A smoker's cooking drum, 610 mm outside, rests in the curved top edges of two upright cart frames. At each frame, one of these parts ties the drum to the cart so that it can neither roll, slide nor lift.

Measured from the drum's axis:
- It is welded to the drum's underside.
- The frame has two level slots, 19 x 11 mm, for M10 bolts, 57 mm either side of centre and 378 mm below the axis. The part stands 5 mm from the frame, behind 30 mm washers.
- The cart's floor is 607 mm below.
- The welded drum may sit up to 4 mm high or low, and the bolts must still go in.
- Loads at the bolts: 800 N sideways, when someone leans on the smoker's shelf, and 400 N along the drum, when the cart is pulled.
- Two per smoker, 400 a year.

The frame's slots run level and give sideways adjustment, so I cut upright ones here, also 19 x 11 mm. Crossed, they let each bolt find its place 4 mm up or down, and the clamped joint then holds by friction.

It is a laser-cut saddle of 6 mm mild steel. The upper edge is cut to the drum's 305 mm radius and is 350 mm wide, so the weld has about 370 mm of arc to run along. Below, it narrows to a 170 mm foot, 400 mm under the axis, which leaves 12.5 mm of steel below the slots.

The pull along the drum bends the plate its weak way: 400 N x 73 mm over 1,020 mm³ is 29 MPa, even if one cradle takes it all. The 800 N acts in the plane of the plate and matters much less. The lower corners are rounded to 10 mm.

The model, in CadQuery:

```python
"""Cradle."""

import cadquery as cq

PLATE = 6
BOLT_HOLE = 11
R = 305
CHAMBER_Z = 930
CRADLE_BOLT_Y, CRADLE_BOLT_Z = 57, 552
CRADLE_W, CRADLE_FOOT_W, CRADLE_BOTTOM, CRADLE_SLOT = 350, 170, 530, 19  # its slots cross the frame's
SIDES = (-1, 1)

bottom = CRADLE_BOTTOM - CHAMBER_Z
side = [(CRADLE_FOOT_W / 2, bottom), (CRADLE_W / 2, -R), (CRADLE_W / 2, 0)]
cradle = (
    cq.Workplane("XY")
    .polyline(side + [(-y, z) for y, z in side[::-1]])
    .close()
    .extrude(PLATE)
    .edges("|Z and (not >Y)")
    .fillet(10)
    .cut(cq.Workplane("XY").circle(R).extrude(PLATE))
    .pushPoints([(s * CRADLE_BOLT_Y, CRADLE_BOLT_Z - CHAMBER_Z) for s in SIDES])
    .slot2D(CRADLE_SLOT, BOLT_HOLE, 90)
    .cutBlind(PLATE)
)

result = cradle
```
